This lid closes the belt housing at the back of an actuator and keeps out dust and fingers; a workshop takes it off to change the belt. The housing's rim is the datum plane, with heights from the screw axis. The rim is 46 mm wide, runs from 23 mm below to 68 mm above the axis, has 4 mm corner radii and a 1.8 mm wall. M3 threads, 7 mm deep, lie 20 mm to each side at heights 0 and 45 mm. Through the rim stand a 17 mm bearing arm on the axis, 4.5 mm out, and a turning pulley hub of 13.5 mm at 45 mm height, 4.2 mm out. Two cables cross over the top, 68.2 mm above the axis, and hang down behind. Rented machines get knocked, so nothing should stick out to catch. The yearly number is 4,000.

For knocks I choose metal, die-cast in A380 to final size with its screw holes cored, so it needs no machining.

The depth follows from the bearing arm. It stands 4.5 mm into the lid, so the hollow is 5 mm deep and clears it by 0.5 mm; with a 2 mm floor the lid is 7 mm thick. Its outline matches the rim, and the outer edge has a 1 mm radius where the cables bend over it.

A lip at each end, 1.5 mm deep, enters the housing with about 0.15 mm of play and locates the lid before the screws go in. Four notches in the long edges let M3 pan heads sit 3.8 mm above the seam, below the outer face, so they catch nothing. A 10 mm screw then reaches 6.2 mm into the housing. The back also has a shallow field with a round disc left standing in it.

The part in FreeCAD (millimetres):

```python
"""Lid."""

import math
import FreeCAD as App
import Part
from FreeCAD import Vector

BELT_CENTRES = 45
CLEARANCE = {2: 2.4, 3: 3.4, 5: 5.5, 6: 6.6, 8: 9}
BOX_W, BOX_UNDER, BOX_OVER, BOX_R = 46, 23, 68, 4
BOX_WALL = 1.8
BOX_H, BOX_MID = BOX_UNDER + BOX_OVER, (BOX_OVER - BOX_UNDER) / 2
DRAFT_OUT = 1.5
DRAFT_IN = 3
CAST_R = 0.6
LID_T, LID_WALL, LID_FLOOR, LID_LIP, LID_EDGE_R = 7, 3.1, 2, (1.15, 1.5), 1
LID_SCREW_PITCH = 40
NOTCH_W = 8
NOTCH_Z = 3.8
LID_FIELD, LID_DISC_D = (26, 42, 0.6), 20

LID_SCREWS = [(side * LID_SCREW_PITCH / 2, y) for side in (-1, 1) for y in (0, BELT_CENTRES)]


def wire(arcs, z, inset=0):
    """A counterclockwise outline of arcs (x, y, radius, start, sweep), joined by lines."""
    points = []
    for x, y, r, start, sweep in arcs:
        r += -inset if sweep > 0 else inset
        angles = [math.radians(start + sweep * part) for part in (0, 0.5, 1)]
        points.append([Vector(x + r * math.cos(a), y + r * math.sin(a), z) for a in angles])
    edges = []
    for i, (first, middle, last) in enumerate(points):
        before = points[i - 1][2]
        if before.distanceToPoint(first) > 1e-6:
            edges.append(Part.LineSegment(before, first).toShape())
        edges.append(Part.Arc(first, middle, last).toShape())
    return Part.Wire(edges)


def drafted(arcs, z, height, draft):
    """A solid on an outline that shrinks by the draft angle along its height."""
    inset = abs(height) * math.tan(math.radians(draft))
    return Part.makeLoft([wire(arcs, z), wire(arcs, z + height, inset)], True, True)


def rounded_rectangle(width, height, r, y):
    dx, dy = width / 2 - r, height / 2 - r
    return [(dx, y - dy, r, -90, 90), (dx, y + dy, r, 0, 90),
            (-dx, y + dy, r, 90, 90), (-dx, y - dy, r, 180, 90)]


def box_outline(inset=0):
    """The outline that belt box and lid share at their seam."""
    return rounded_rectangle(BOX_W - 2 * inset, BOX_H - 2 * inset, max(BOX_R - inset, 1.5), BOX_MID)


def top_edges(shape, z):
    return [e for e in shape.Edges if e.CenterOfMass.z > z - 0.01]


def lid_room():
    """The room for the belt, between the bosses of the lid screws, and on down inside the lip."""
    boss_r = (NOTCH_W + 2 * BOX_WALL) / 2 + 0.7
    boss_x = LID_SCREW_PITCH / 2 + 0.7
    round_r = 1.6
    round_x = BOX_W / 2 - LID_WALL - round_r
    round_y = math.sqrt((boss_r + round_r) ** 2 - (boss_x - round_x) ** 2)
    angle = math.degrees(math.atan2(round_y, boss_x - round_x))

    corners = box_outline(LID_WALL)
    half = [corners[0]]
    for y in (0, BELT_CENTRES):
        half += [
            (round_x, y - round_y, round_r, 0, angle),
            (boss_x, y, boss_r, 180 + angle, -2 * angle),
            (round_x, y + round_y, round_r, -angle, angle),
        ]
    half.append(corners[1])
    other_half = [(-x, 2 * BOX_MID - y, r, start + 180, sweep) for x, y, r, start, sweep in half]

    top = LID_T - LID_FLOOR
    slope = math.tan(math.radians(DRAFT_IN))
    room = Part.makeLoft([wire(half + other_half, z, z * slope) for z in (-LID_LIP[1], top)], True, True)
    return room.makeFillet(CAST_R, top_edges(room, top))


lid = drafted(box_outline(), 0, LID_T, DRAFT_OUT)
lid = lid.makeFillet(LID_EDGE_R, top_edges(lid, LID_T))

# a lip at each end pilots it in the belt box
lip = drafted(box_outline(LID_WALL - LID_LIP[0]), 0, -LID_LIP[1], DRAFT_IN)
gap = (BOX_H - 24) / 2
gap_low = gap + LID_LIP[1] * math.tan(math.radians(DRAFT_IN))
middle = Part.Face(Part.makePolygon([
    Vector(-BOX_W / 2, BOX_MID - gap, 0),
    Vector(-BOX_W / 2, BOX_MID + gap, 0),
    Vector(-BOX_W / 2, BOX_MID + gap_low, -LID_LIP[1]),
    Vector(-BOX_W / 2, BOX_MID - gap_low, -LID_LIP[1]),
    Vector(-BOX_W / 2, BOX_MID - gap, 0),
])).extrude(Vector(BOX_W, 0, 0))
lid = lid.fuse(lip.cut(middle)).removeSplitter()
lid = lid.cut(lid_room())

for x, y in LID_SCREWS:
    notch_x = math.copysign(BOX_W / 2, x)
    reach = (BOX_W - LID_SCREW_PITCH) / 2
    slot = [(notch_x + reach, y, NOTCH_W / 2, -90, 180), (notch_x - reach, y, NOTCH_W / 2, 90, 180)]
    lid = lid.cut(drafted(slot, NOTCH_Z, LID_T, -DRAFT_IN))
    lid = lid.cut(Part.makeCone(CLEARANCE[3] / 2, CLEARANCE[3] / 2 + 0.2, NOTCH_Z, Vector(x, y, 0)))

field = drafted(rounded_rectangle(*LID_FIELD[:2], 3, BELT_CENTRES - 2), LID_T, -LID_FIELD[2], 10)
disc = Part.makeCone(
    LID_DISC_D / 2 + LID_FIELD[2] * math.tan(math.radians(10)),
    LID_DISC_D / 2,
    LID_FIELD[2],
    Vector(0, BELT_CENTRES, LID_T - LID_FIELD[2]),
)
lid = lid.cut(field.cut(disc))

result = lid.removeSplitter()
Part.show(result)
```
